- Spur wheel in a robot wrist, on the tail of the pinion that drives the torch roll.
- Mate: hardened pinion, 18 teeth, module 1, 20° pressure angle, 10 mm wide. The shafts are parallel, 21 mm apart.
- Datum: the shaft's shoulder. From there a 10 mm stub runs 9.8 mm outward, with a key 3 mm wide and 8 mm long.
- A 14 mm washer with an M3 screw in the stub's end must clamp the wheel against the shoulder.
- Room: 30 mm across, reaching 15 mm outward from the shoulder. The head of a fixed M3 screw, 11.5 mm off the shaft's axis, stands 4 mm in from the far end, so only 11 mm is free there.
- Peak torque 2.6 N m, reversing, at about 2,700 rpm.
- Grease all round, up to 45 °C outside. 3,000 a year.

Centres of 21 mm with an 18-tooth pinion leave 2 × 21 − 18 = 24 teeth. The tips are then 26 mm across, 2 mm clear of the room on each side.

The peak torque puts 2.6 / 0.012 = 217 N on a tooth. Over 10 mm of width that is about 64 N/mm² at the root, so strength is easy. I still harden it, because the pinion is hard and would wear a soft wheel. Hence 16MnCr5: turned, broached, hobbed, case-hardened and ground.

The wheel is a plain disc without a hub. At 10 mm it covers the pinion's full width and stands 0.2 mm past the end of the stub, so the washer presses on the wheel and not on the shaft. Its outer face runs 1 mm clear of the fixed screw's head. Over the keyway 4.3 mm of steel remain below the tooth roots. The teeth are cut 0.04 mm thinner than nominal to give backlash.

CAD program (CadQuery, mm):

```python
"""J6 wheel."""

import math
import cadquery as cq

LEAD_IN = 0.3
MODULE, TEETH = 1, 24
BACKLASH = 0.04 * MODULE
TIP = MODULE * (TEETH + 2)
KEY_WIDTH, KEY_DEPTH = 3, 1.4  # DIN 6885: width, depth in hub
STUB = 10
SPUR_W = 10


def polar(radius, angle):
    return radius * math.cos(math.radians(angle)), radius * math.sin(math.radians(angle))


def involute(module, teeth, backlash, shares=(0, 0.15, 0.4, 0.7, 1.04)):
    """One flank from root to tip: (radius, half the tooth's angle there)."""
    pitch, pressure = module * teeth / 2, math.radians(20)
    base, root, tip = pitch * math.cos(pressure), pitch - 1.25 * module, pitch + module
    half = (math.pi * module / 2 - backlash) / (2 * pitch) + math.tan(pressure) - pressure
    start = max(base, root)
    radii = [root] * (root < base) + [start + (tip - start) * t for t in shares]
    return [(r, math.degrees(half - math.tan(a := math.acos(min(1, base / r))) + a)) for r in radii]


def toothed(module, teeth, backlash, width):
    """A bar of involute teeth, one of them on +x."""
    flank = involute(module, teeth, backlash)
    profile = cq.Workplane("XY")
    for k in range(teeth):
        up, down = ([polar(r, 360 * k / teeth + way * a) for r, a in flank] for way in (-1, 1))
        profile = profile.lineTo(*up[0]) if k else profile.moveTo(*up[0])
        profile = (
            profile.spline(up[1:], includeCurrent=True)
            .lineTo(*down[-1])
            .spline(down[-2::-1], includeCurrent=True)
        )
    return profile.close().extrude(width)


blank = (
    cq.Workplane("XY")
    .circle(TIP / 2)
    .circle(STUB / 2)
    .extrude(SPUR_W)
    .faces("|Z")
    .edges()
    .chamfer(LEAD_IN)
)

keyway = (
    cq.Workplane("XY")
    .center((STUB / 2 + KEY_DEPTH) / 2, 0)
    .rect(STUB / 2 + KEY_DEPTH, KEY_WIDTH)
    .extrude(SPUR_W)
)

result = blank.intersect(toothed(MODULE, TEETH, BACKLASH, SPUR_W)).cut(keyway)
```
